This is the top of a processor's cold plate: it leads 0.75 l/min of coolant to a nozzle sheet and back, holds 15 bar at proof, and must trap little air. Heights are from the flat copper base, 92 x 117 mm, which it seals against; x and y are from the centre. A nozzle sheet 0.3 thick lies on a rubber mat whose top is at 3.8, over fins 39 x 52; inlet and return must stay apart there. Hose elbows with 9.4 mm spigots enter sideways at height 14.5, y = -34 on the right and 34 on the left, each kept by a clip fitted from below. A leaf spring with 3 mm holes at y = ±9 presses on the middle at 19.7 with 1.4 kN. Its 5 mm screws pass at (±42.5, 0) and (±25, ±54.5). Eighteen 2.5 mm screws hold the rim, and M4 screws stand at (0, 39), (11, 39) and half a turn round. Yearly need: 20,000.

At 20,000 a year a mould pays, and PPS with 40% glass stands hot glycol and the pressure. The wet side comes from the core, and a side core forms each port. In front of each port the rim's bar is solid, and the trough between bar and deck is filled up to the side core's path: a hollow like that in the other bars would be left about 2 mm deep at the middle under the path, where no steel can form it and get out again. The path has a round middle and a flat floor beside it at 5.5, since the elbow's disc swings down to 5.7 there. The filled places are up to 5.5 mm thick and may sink a little, but they lie dry, outside the seal. The M4 screws' wells are cut on upward to 17, past the hump's top: if they ended at 15, each port's dome would hang 0.2 mm over the well beside it, up to height 16.5, and lock the steel.

A hump 44 mm wide and 15 high holds the chambers, with walls of about 3 mm, but only 1.7 mm between each port's bay and the M4 screws' well beside it. The header is only 2 mm high so that the flow sweeps out air; the return round it has a level roof that opens into the outlet's bay. A 1 mm bead reaches 0.4 mm into the mat and parts the two. Outside them runs a seal groove 2.9 wide and 3 deep.

The spring bears on a bar of 21 x 4 mm, at 1,400/84 = 17 MPa, between two pegs that centre it. Bosses along the rim take the case screws, and the M4 screws stand in dry wells outside the seal. Except in front of the ports, bars, deck and crown are cored out to keep thick places from sinking. Most tall walls have 0.6 to 1 degree of draft. Two pegs below guide the base on, one way only.

The part in build123d (millimetres):

```python
"""Manifold."""

from math import cos, dist, radians, sin, sqrt, tan
from build123d import *

WIDTH, LENGTH, CORNER_R, KEY_CUT = 92, 117, 18, 10
SIDE_X, END_X, END_Y = 42.5, 25, 54.5
MOUNTS = [(-SIDE_X, 0, 180), (SIDE_X, 0, 0), (-END_X, -END_Y, -90), (END_X, END_Y, 90), (END_X, -END_Y, -90), (-END_X, END_Y, 90)]
FLARE = 15
FIN_H = 2.4
DOWELS, DOWEL_D, DOWEL_H = [(s * 37, -48) for s in (1, -1)], 2.5, 2.8  # pegs of the manifold guide the base on, one way only
NOZZLE_T = 0.3
BOSS_X, BOSS_STEP, END_BOSS, PORT_BOSS = 41.3, 16, 17, (42.3, -43)
SIDE_BOSSES = [PORT_BOSS] + [(BOSS_X, BOSS_STEP * (i + 0.5)) for i in range(-2, 3)]
BOSSES = [(s * x, s * y) for s in (1, -1) for x, y in SIDE_BOSSES + [(i * END_BOSS, END_Y) for i in (-1, 0, 1)]]
PILOT_D = 2.1
PILOT_DEPTH = 6.3
PILOT_MOUTH = 2.7
TIE_Y, TIE_STEP = 39, 11
TIES = [(s * x, s * TIE_Y) for s in (1, -1) for x in (0, TIE_STEP)]
TIE_L = 12
TIE_GRIP, TIE_HOLE = 4.2, 4.5  # the copper is tapped right through
WELL_W = 9.3  # each pair stands in a well that also cores out the hump's end
WELL_LINE = [(x, TIE_Y + s * WELL_W / 2, 1.5) for x, s in ((-9.8, -1), (19, -1), (19, 1), (-13.8, 1))]
WELL_H = 17  # past the hump's top, so that no port's dome hangs over a well
WASHER_T = 0.8
TIE_SEAT = TIE_L - TIE_GRIP - WASHER_T
WALL, DRAFT, FINE_DRAFT = 3, 1, 0.6
FLANGE_H, APRON_H, APRON_INSET, NOTCH_R = 2.5, 3.5, 6.4, 3.3
BAR_W, BAR_H, BOSS_D, RIB_T = 5, 7.3, 5.6, 1.3
CORNER_RIB_H, CORNER_RIB_INSETS = 4.7, (2.4, 5.9)
DECK_W, DECK_L, DECK_H, DECK_R, RIB_H, RIB_PITCH = 76, 102, 8.5, 12, 6.5, 8
HUMP_W, HUMP_L, HUMP_H, HUMP_R, HUMP_BLEND = 44, 90, 15, 4.5, 1.5
CROWN_W, CROWN_L, CROWN_H = 25, 55, 18.7
SEAT_W, SEAT_L, SEAT_H = 21, 4, 19.7  # the leaf spring bears on this bar alone, so that its middle bends too
PORT_Y, PORT_Z, DOME_X, DOME_R, DOME_FACE, DOME_EDGE = 34, 14.5, 19.3, 9, 24, 0.8
NOSE_R, NOSE_FACE, SCOOP_R, SCOOP_H = 7, 28, 9.8, 5.5  # the scoop's flat floor clears the elbow's disc, which swings down to 5.7
ROOM_W, BAY_X, BAY_R, SOCKET_D = HUMP_W - 2 * WALL, 18.5, 6.3, 9.6
HEADER_W, HEADER_L, HEADER_H = 14, 51, 2  # low, so that the flow sweeps the air out
DUCT_W, DUCT_Y, DUCT_L, DUCT_ANGLE = 8, 18.5, 20, 138  # from the header to the inlet's bay
RETURN_R = 1.4
CELL_H, CELL_SKIN = 4, 3.5  # core-outs under the deck: x, y, width, length
CELLS = [*[(30, RIB_PITCH * (i + 0.5), 8, 5) for i in (-6, *range(-4, 6))],
         *[(END_BOSS * (i + 0.5) / 2, 46.5, 5.5, 4) for i in range(-1, 2)], (20.5, 43, 5, 11), (TIE_STEP / 2, 41.3, 3.2, 3.6)]
SEAL_X, SEAL_Y, LEG_Y = 23, 34, 44.5
SEAL_LINE = [(s * x, s * y, r) for s in (1, -1) for x, y, r in ((SEAL_X, SEAL_Y, 4), (-3, SEAL_Y, 6), (-13, LEG_Y, 6), (-SEAL_X, LEG_Y, 4))]
SEAL_H = 4
SQUEEZE = 0.25
GROOVE_W = 2.9
LIP = 1.25
POCKET_INSET = GROOVE_W / 2 + LIP
MAT_T = 1.4
BEAD_W, BITE, BEAD_X, BEAD_Y, BEAD_LEG = 1, 0.4, 12, 27.2, (-19.55, 41.1)
BEAD_LINE = [(-BEAD_X, -BEAD_Y, 2), (BEAD_X, -BEAD_Y, 2), (BEAD_X, BEAD_Y, 2), (-1.5, BEAD_Y, 3), (-14.5, BEAD_LEG[1], 3), (*BEAD_LEG, 1), (BEAD_LEG[0], 27, 2), (-BEAD_X, 20, 3)]
MAT_H = FIN_H + MAT_T
POCKET_H = MAT_H + NOZZLE_T
PEG_Y, PEG_D, PEG_H = 9, 2.8, 1.95  # two pegs centre the leaf spring, and reach further into it than the 1.5 mm that it can rise while its screws are loose


def footprint(inset=0):
    """Three round corners, and a cut one that shows which way the plate goes on."""
    x, y, cut = WIDTH / 2 - inset, LENGTH / 2 - inset, KEY_CUT - inset * (2 - sqrt(2))
    with BuildSketch() as s:
        Polygon((-x, -y), (x - cut, -y), (x, cut - y), (x, y), (-x, y), align=None)
        fillet([v for v in s.vertices() if v.X < 0 or v.Y > 0], CORNER_R - inset)
    return s.sketch


def notches(radius):
    """A flared notch from each mounting screw out through the edge."""
    a, reach = radians(FLARE), 6
    root, mouth = (-radius * sin(a), radius * cos(a)), (reach, radius / cos(a) + reach * tan(a))
    with BuildSketch() as s:
        with Locations([Location((x, y), turn) for x, y, turn in MOUNTS]):
            Circle(radius)
            Polygon((root[0], -root[1]), (mouth[0], -mouth[1]), mouth, root, align=None)
    return s.sketch


def peg(d, height):
    with BuildPart() as p:
        Cone(d / 2, d / 2 - height * tan(radians(DRAFT)), height, align=(Align.CENTER, Align.CENTER, Align.MIN))
        chamfer(p.edges().sort_by(Axis.Z)[-1], 0.3)
    return p.part


def outline(corners, grow=0):
    """A polygon of corners (x, y, radius), grown outward."""
    with BuildSketch() as s:
        Polygon([c[:2] for c in corners], align=None)
        for x, y, r in corners:
            if r:
                fillet(s.vertices().sort_by_distance((x, y))[0], r)
        if grow:
            offset(amount=grow)
    return s.sketch


def band(corners, width):
    with BuildSketch() as s:
        add(outline(corners, width / 2))
        add(outline(corners, -width / 2), mode=Mode.SUBTRACT)
    return s.sketch


def both_ends(shape):
    return [shape, shape.rotate(Axis.Z, 180)]


def drafted(sketch, height, angle):
    with BuildPart() as p:
        extrude(sketch, height)
    foot = Plane.XY.offset(sketch.center().Z)
    return [s.draft([f for f in s.faces() if abs(f.normal_at().Z) < 0.5], foot, angle) for s in p.solids()]


def dome(radius, centre, face, foot, edge=0):
    """A round-backed arch over the outlet port, from the height foot upward and out to the plane face."""
    a = radians(DRAFT)
    spring = (radius * cos(a), PORT_Z + radius * sin(a))
    with BuildPart() as p:
        with BuildSketch(Plane.YZ.offset(centre).shift_origin((centre, -PORT_Y, 0))):
            with BuildLine():
                Polyline((0, PORT_Z + radius), (0, foot), (spring[0] + (spring[1] - foot) * tan(a), foot), spring)
                RadiusArc(spring, (0, PORT_Z + radius), -radius)
            make_face()
        revolve(axis=Axis((centre, -PORT_Y, 0), (0, 0, 1)), revolution_arc=180)
        extrude(p.faces().filter_by(Plane.YZ), radius)
        split(bisect_by=face, keep=Keep.BOTTOM)
        if edge:
            fillet(p.faces().sort_by(Axis.X)[-1].edges().sort_by(Axis.Z)[1:], edge)
    return p.part


def port_cone(radius, start, end, taper):
    """A drafted round on the outlet port's axis, which the side core forms."""
    with BuildPart(Plane.YZ.offset(start).shift_origin((start, -PORT_Y, PORT_Z))) as p:
        Cone(radius, radius - (end - start) * tan(radians(taper)), end - start, align=(Align.CENTER, Align.CENTER, Align.MIN))
    return p.part


def scoop(end):
    """The way of the side core that forms the outlet's nose; the elbow swings in it."""
    with BuildPart() as p:
        add(port_cone(SCOOP_R, DOME_FACE, end, -DRAFT))
        with Locations((DOME_FACE, -PORT_Y, SCOOP_H)):
            Box(end - DOME_FACE, 2 * NOSE_R + 0.2, PORT_Z - SCOOP_H, align=(Align.MIN, Align.CENTER, Align.MIN))
    return p.part


def duct(length, width):
    with BuildSketch() as s:
        with Locations(Location((0, DUCT_Y), DUCT_ANGLE)):
            SlotCenterPoint((length / 2, 0), (length, 0), width)
    return s.sketch


def deck():
    """It slopes up from the rim to the foot of the hump, and dips in front of each port."""
    ledge, dip = HUMP_BLEND + 0.3, PORT_Z - RIB_H
    with BuildPart() as valley:
        with BuildSketch(Plane.YZ.offset(DOME_FACE).shift_origin((DOME_FACE, -PORT_Y, RIB_H))):
            Polygon((-DOME_R, 0), (DOME_R, 0), (DOME_R + 3 * dip, dip), (-DOME_R - 3 * dip, dip), align=None)
        extrude(amount=DECK_W / 2 - DOME_FACE)
        fillet(valley.edges().group_by(Axis.X)[0].sort_by(Axis.Z)[:3], 2.5)
    with BuildPart() as p:
        with BuildSketch(Plane.XY.offset(APRON_H)):
            RectangleRounded(DECK_W, DECK_L, DECK_R)
        with BuildSketch(Plane.XY.offset(DECK_H)):
            RectangleRounded(HUMP_W + 2 * ledge, HUMP_L + 2 * ledge, HUMP_R + ledge)
        loft(ruled=True)
        add(both_ends(valley.part), mode=Mode.SUBTRACT)
    return p.part


def hump():
    """The deck, the long hump on it, and the crown that carries the leaf spring, cored out from above."""
    with BuildPart() as p:
        add(deck())
        for width, length, foot, top, edge in ((HUMP_W, HUMP_L, DECK_H, HUMP_H, 3), (CROWN_W, CROWN_L, HUMP_H, CROWN_H, 1)):
            with BuildSketch(Plane.XY.offset(foot)):
                RectangleRounded(width, length, HUMP_R)
            extrude(amount=top - foot, taper=DRAFT)
            fillet(p.faces().filter_by(Plane.XY).sort_by(Axis.Z)[-2].inner_wires()[0].edges(), HUMP_BLEND)
            fillet(p.edges().group_by(Axis.Z)[-1], edge)
        with BuildSketch(Plane.XY.offset(CROWN_H)):
            RectangleRounded(SEAT_W, SEAT_L, 1)
        extrude(amount=SEAT_H - CROWN_H)
        with Locations([(0, s * PEG_Y, CROWN_H) for s in (1, -1)]):
            add(peg(PEG_D, SEAT_H + PEG_H - CROWN_H))
        add(crown_cells(), mode=Mode.SUBTRACT)
    return p.part


def crown_cells():
    """Dry cells over the header and the duct, between the seat, the ribs of the pegs and the crown's ends"""
    floor = POCKET_H + HEADER_H + WALL - 0.5
    with BuildSketch(Plane.XY.offset(floor)) as cells:
        for y0, y1 in ((SEAT_L / 2 + 0.3, PEG_Y - PEG_D / 2 - 0.3), (PEG_Y + PEG_D / 2 + 0.3, CROWN_L / 2 - WALL)):
            with GridLocations(0, y0 + y1, 1, 2):
                RectangleRounded(CROWN_W - 2 * WALL, y1 - y0, 1.2)
        add(duct(0.6 * DUCT_L, DUCT_W - 2))
    with BuildPart() as p:
        add(drafted(cells.sketch, CROWN_H - floor, -DRAFT))
        fillet(p.edges().group_by(Axis.Z)[0], 0.8)
    return p.part


def deck_cells():
    """Dry cells under the deck, between its ribs"""
    with BuildSketch() as cells:
        for x, y, width, length in CELLS:
            with Locations((x, y), (-x, -y)):
                RectangleRounded(width, length, 1.2)
    with BuildPart() as p:
        add(drafted(cells.sketch, CELL_H, DRAFT))
        add(deck().moved(Pos(Z=-CELL_SKIN)), mode=Mode.INTERSECT)
    return p.part


def rim():
    """Screw bosses joined by cored bars, a guard behind each mounting screw, and low ribs round the corners."""
    side = [b[1] for b in SIDE_BOSSES]
    bays = [((BOSS_X, (a + b) / 2), b - a, 90) for a, b in zip(side, side[1:]) if a * b > 0] + [((s * END_BOSS / 2, END_Y), END_BOSS, 0) for s in (1, -1)]
    bays = [(Location((s * x, s * y), turn), span) for (x, y), span, turn in bays for s in (1, -1)]
    inner_x, inner_y = BOSS_X - BAR_W / 2, END_Y - BAR_W / 2
    with BuildSketch() as guards:
        with Locations([m[:2] for m in MOUNTS]):
            Circle(NOTCH_R + RIB_T + 0.3)
        Rectangle(2 * (inner_x + RIB_T), LENGTH - 2 * CORNER_RIB_INSETS[0], mode=Mode.INTERSECT)
        with GridLocations(2 * inner_x + RIB_T, 0, 2, 1):
            Rectangle(RIB_T, BOSS_STEP)
    with BuildSketch() as walls:
        for inset in CORNER_RIB_INSETS:
            add(footprint(inset))
            add(footprint(inset + RIB_T), mode=Mode.SUBTRACT)
        Rectangle(2 * END_X, LENGTH, mode=Mode.SUBTRACT)
        Rectangle(WIDTH, 2 * side[-1], mode=Mode.SUBTRACT)
        add(guards.sketch)
        with GridLocations(0, 2 * (inner_y + RIB_T) + BAR_W, 1, 2):
            Rectangle(2 * END_X, BAR_W, mode=Mode.SUBTRACT)
        with GridLocations(0, 2 * inner_y + RIB_T, 1, 2):
            Rectangle(2 * END_X, RIB_T)
        for place, span in bays:
            with Locations(place):
                Rectangle(span, BAR_W)
    with BuildPart() as dish:  # the ribs sweep down from the bars
        with Locations([(s * (END_X + BOSS_STEP), t * (side[-1] + BOSS_D / 4 + BOSS_STEP), CORNER_RIB_H + BAR_H / 2) for s in (1, -1) for t in (1, -1)]):
            Box(2 * BOSS_STEP, 2 * BOSS_STEP, BAR_H)
        fillet(dish.edges().group_by(Axis.Z)[0], BAR_W)
    with BuildPart() as p:
        add(drafted(walls.sketch, BAR_H, FINE_DRAFT))
        add(dish.part, mode=Mode.SUBTRACT)
        with BuildSketch():
            with Locations(BOSSES):
                Circle(BOSS_D / 2)
        extrude(amount=BAR_H, taper=DRAFT)
        with BuildSketch(Plane.XY.offset(BAR_H)):
            for place, span in bays[2:]:  # the first two lie under the side cores' way, and stay solid
                with Locations(place):
                    RectangleRounded(span - BOSS_D, BAR_W - 2 * RIB_T, 0.4)
        extrude(amount=-BAR_H, taper=DRAFT, mode=Mode.SUBTRACT)
        with Locations([(x, y, BAR_H) for x, y in BOSSES]):  # vent pin marks
            Hole(0.6, 0.15)
    return p.part


def chambers():
    """The wet side: a low header feeds the jets; the tall return round it has a level roof and opens into the outlet's bay, whose crown keeps a little air"""
    wall = Plane((ROOM_W / 2, 0, 0), z_dir=(1, 0, tan(radians(DRAFT))))
    with BuildSketch(Plane.XY.offset(POCKET_H)) as ring:
        RectangleRounded(ROOM_W - 0.3, 2 * (SEAL_Y - POCKET_INSET) - 0.3, RETURN_R + 0.2)
        add(outline(BEAD_LINE, BEAD_W / 2 + 0.2), mode=Mode.SUBTRACT)
        offset(amount=-RETURN_R)
        offset(amount=RETURN_R)
    with BuildPart() as p:
        add(drafted(ring.sketch, HUMP_H - WALL - POCKET_H, DRAFT))
        fillet(p.edges().group_by(Axis.Z)[-1], RETURN_R - 0.2)
        add(drafted(outline(SEAL_LINE, -POCKET_INSET), POCKET_H, FINE_DRAFT))
        add(both_ends(dome(BAY_R, BAY_X, wall, 0)))
        with BuildSketch(Plane.XY.offset(POCKET_H)):
            RectangleRounded(HEADER_W, HEADER_L, 2)
            add(duct(DUCT_L, DUCT_W))
        extrude(amount=HEADER_H)
        extrude(Pos(Z=POCKET_H) * band(BEAD_LINE, BEAD_W), -NOZZLE_T - BITE, mode=Mode.SUBTRACT)
    return p.part


with BuildPart() as p:
    with BuildSketch() as flange:
        add(footprint())
        add(notches(NOTCH_R), mode=Mode.SUBTRACT)
        fillet(flange.vertices().filter_by(lambda v: not footprint(0.2).is_inside(v) and min(dist((v.X, v.Y), m[:2]) for m in MOUNTS) < 2 * NOTCH_R), 2)
    extrude(amount=FLANGE_H)
    extrude(footprint(APRON_INSET), APRON_H)
    add(rim())
    add(hump())
    with BuildSketch(Plane.XY.offset(APRON_H)):  # ribs from the deck to the rim
        with Locations([(s * (BOSS_X - BAR_W / 2 - 5.5), s * RIB_PITCH * i) for s in (1, -1) for i in range(-3, 5)]):
            Rectangle(12, RIB_T)
        with GridLocations(END_BOSS / 2, 2 * (END_Y - BAR_W / 2 - 2), 5, 2):
            Rectangle(RIB_T, 5)
    extrude(amount=RIB_H - APRON_H, taper=DRAFT)
    with BuildSketch(Plane.XY.offset(APRON_H)):  # fills the trough between deck and bar under each side core's way
        with Locations([(s * (BOSS_X - BAR_W / 2 - 3.5), -s * PORT_Y) for s in (1, -1)]):
            Rectangle(8, 2 * NOSE_R + 1)
    extrude(amount=SCOOP_H - APRON_H, taper=DRAFT)
    add(both_ends(dome(DOME_R, DOME_X, Plane.YZ.offset(DOME_FACE), APRON_H, DOME_EDGE)))
    add(both_ends(scoop(WIDTH / 2)), mode=Mode.SUBTRACT)
    add(both_ends(port_cone(NOSE_R, DOME_FACE, NOSE_FACE, DRAFT)))
    add(drafted(notches(NOTCH_R), BAR_H, -DRAFT), mode=Mode.SUBTRACT)
    add(chambers(), mode=Mode.SUBTRACT)
    with Locations([Plane((s * NOSE_FACE, -s * PORT_Y, PORT_Z), z_dir=(s, 0, 0)) for s in (1, -1)]):
        CounterSinkHole(SOCKET_D / 2, SOCKET_D / 2 + 0.4, NOSE_FACE - BAY_X, 50)
    extrude(band(SEAL_LINE, GROOVE_W), SEAL_H * (1 - SQUEEZE), mode=Mode.SUBTRACT)
    add(deck_cells(), mode=Mode.SUBTRACT)
    with Locations([Location((x, y, 0), (180, 0, 0)) for x, y in BOSSES]):
        CounterSinkHole(PILOT_D / 2, PILOT_MOUTH / 2, PILOT_DEPTH, 90)
    add(both_ends(*drafted(Pos(Z=TIE_SEAT) * outline(WELL_LINE), WELL_H - TIE_SEAT, -FINE_DRAFT)), mode=Mode.SUBTRACT)
    with BuildSketch():
        with Locations(TIES):
            Circle(TIE_HOLE / 2)
    extrude(amount=TIE_SEAT, taper=-FINE_DRAFT, mode=Mode.SUBTRACT)
    with Locations(DOWELS):
        add(peg(DOWEL_D, DOWEL_H), rotation=(180, 0, 0))

result = p.part
```
